A trigger drives a 3 mm steel push rod through this small piece, which also takes the thrust of the return spring. Take the trigger's line of push, square to the rod, as zero and forward as positive. The rod's rear end lies at 1.5 mm. The spring, 7.3 mm inside and 8.7 mm outside, has its rear end at 2.5 mm and surrounds the rod. The trigger has two cheeks, 18 mm apart inside and 22 mm outside, each with an upright slot 4.3 mm wide, in which the piece must slide about 1 mm as the trigger swings. At its foot each slot runs out through the cheek's front edge, so that the piece can be hooked in from there and lifted. Another spring guide comes as near as 25 mm ahead. The spring pushes with 7.4 N at rest and 9.8 N squeezed, and the trigger works against that over a 12 mm stroke. The joint with the rod must need no setting. Yearly need: 100,000.

Acetal slides well in the trigger's slots and grips a knurled rod, and one moulding can do all three jobs. The mould parts through the axis of the two cross pins, so they need no side action.

The pins are 4 mm thick and 23 mm over their tips, so they pass right through both cheeks. Each carries about 5 N some 5 mm from the body, which is only 4 MPa. The 10 mm flange between them seats the spring, and a nose tapering from 6.5 mm keeps the coils centred. It ends 13 mm ahead of the pins, 12 mm short of the other guide when squeezed.

The rod presses into a blind 2.92 mm bore with 9 mm of grip, behind a tapered lead-in. It is pushed until it bottoms, so the floor sets the length without a gauge. The rear of the flange is recessed round the centre to keep the section even.

The model, in FreeCAD:

```python
"""Rod end. Pressed on until the rod bottoms. Its flange seats the spring, and its pins hang in the trigger's cheeks."""

import FreeCAD as App
import Part
from FreeCAD import Vector

WALL = 2
TRIGGER_W = 22
PIN_D = 4
KNURL_L = 9
PRESS_D = 2.92
ARBOR_D = 6.5
END_D, END_T, END_NOSE, END_FLOOR = 10, 5, 13, 1.5


def is_rim(edge, r, z):
    """Whether the edge is the circle of radius r at height z."""
    curve = edge.Curve
    return isinstance(curve, Part.Circle) and abs(curve.Radius - r) < 1e-5 and abs(curve.Center.z - z) < 1e-5


def turned(*corners):
    """A round body from the corners of its section: (r, z), or (r, z, radius)."""
    points = [Vector(c[0], 0, c[1]) for c in corners]
    section = Part.Face(Part.makePolygon(points + points[:1]))
    body = section.revolve(Vector(0, 0, 0), Vector(0, 0, 1), 360)
    for r, z, radius in (c for c in corners if len(c) == 3):
        body = body.makeFillet(radius, [e for e in body.Edges if is_rim(e, r, z)])
    return body


r, seat, bore, arbor = END_D / 2, END_T / 2, PRESS_D / 2, ARBOR_D / 2
end = turned((0, -0.3), (r - WALL - 0.1, -0.3, 0.5), (r - WALL, -seat), (r - 0.1, -seat), (r, 0), (r - 0.1, seat), (arbor, seat),
             (arbor - 0.2, END_NOSE, 0.6), (bore + 0.3, END_NOSE), (bore, END_FLOOR + KNURL_L), (bore, END_FLOOR), (0, END_FLOOR))
for side in (1, -1):
    pin = Part.makeCylinder(
        PIN_D / 2,
        (TRIGGER_W - END_D) / 2 + 1.5,
        Vector(side * (END_D / 2 - 1), 0, 0),
        Vector(side, 0, 0),
    )
    end = end.fuse(pin)

result = end.removeSplitter()
Part.show(result)
```
